A hand-operated slicer drives whole vegetables through 19 of these blades, so 57,000 are needed a year. Each is stretched between two 3 mm cross pins, 165 mm apart, with 400 to 445 N, and stands in 0.7 mm slots in two bars that leave 108 mm free between them; the slots are 9.5 mm high under whatever lies on top, and end walls limit the length to 180 mm. In the worst cut a blade takes 100 N downward, spread along the free length, and it meets acidic juice and daily washing.

A blade must be thin to squeeze the food little, yet not bow under 100 N. I take 0.6 mm strip, 9 mm high: on edge, less the bevel, the load gives 100 x 108/8 / 6.8 mm³ = 199 MPa at the back. Tension adds 445 / 4.9 mm² = 91 MPa. Stainless 420 hardened to 52 HRC bears both and holds an edge.

At this volume the blank and its eyes are stamped while the strip is soft. The 3.1 mm eyes are ground after hardening, with a row's blades clamped in one pack. Blades of unequal length would share the tension badly.

The eyes sit at mid-height, so the pull hardly bends the blade up or down. Each end runs 5.5 mm past the eye's centre, for 176 mm overall, with 4 mm corner radii. The edge is bevelled at 10° on both sides, which keeps it central. The blade is passivated last.

CAD program (CadQuery, mm):

```python
"""Blade. Lies flat, with its edge toward +Y."""

from math import radians, tan
import cadquery as cq

CHUTE_L = 108
BAR_W = 30
GROOVE_DEPTH = 3
BLADE_T, BLADE_H, BLADE_END, BLADE_R, BEVEL = 0.6, 9, 5.5, 4, 10
BLADE_HOLE = 3.1  # the eyes of a set are ground in one pack after hardening, so that its blades are equally long
BLADE_PIN_D = 3
BAR_Y = CHUTE_L / 2 + BAR_W
BLADE_PIN_Y = BAR_Y - GROOVE_DEPTH + BLADE_PIN_D / 2

half, rise = BLADE_PIN_Y + BLADE_END, BLADE_T / 2 / tan(radians(BEVEL))
profile = (
    cq.Workplane("YZ")
    .polyline([
        (-BLADE_H, -BLADE_T),
        (BLADE_H / 2 - 2 * rise, -BLADE_T),
        (BLADE_H / 2, 0),
        (BLADE_H / 2 - 2 * rise, BLADE_T),
        (-BLADE_H, BLADE_T),
    ])
    .close()
    .extrude(half, both=True)
)
blade = (
    cq.Workplane("XY")
    .box(2 * half, BLADE_H, BLADE_T)
    .edges("|Z")
    .fillet(BLADE_R)
    .faces(">Z")
    .workplane(origin=(0, 0, 0))
    .rarray(2 * BLADE_PIN_Y, 1, 2, 1)
    .hole(BLADE_HOLE)
    .intersect(profile)
)

result = blade
```
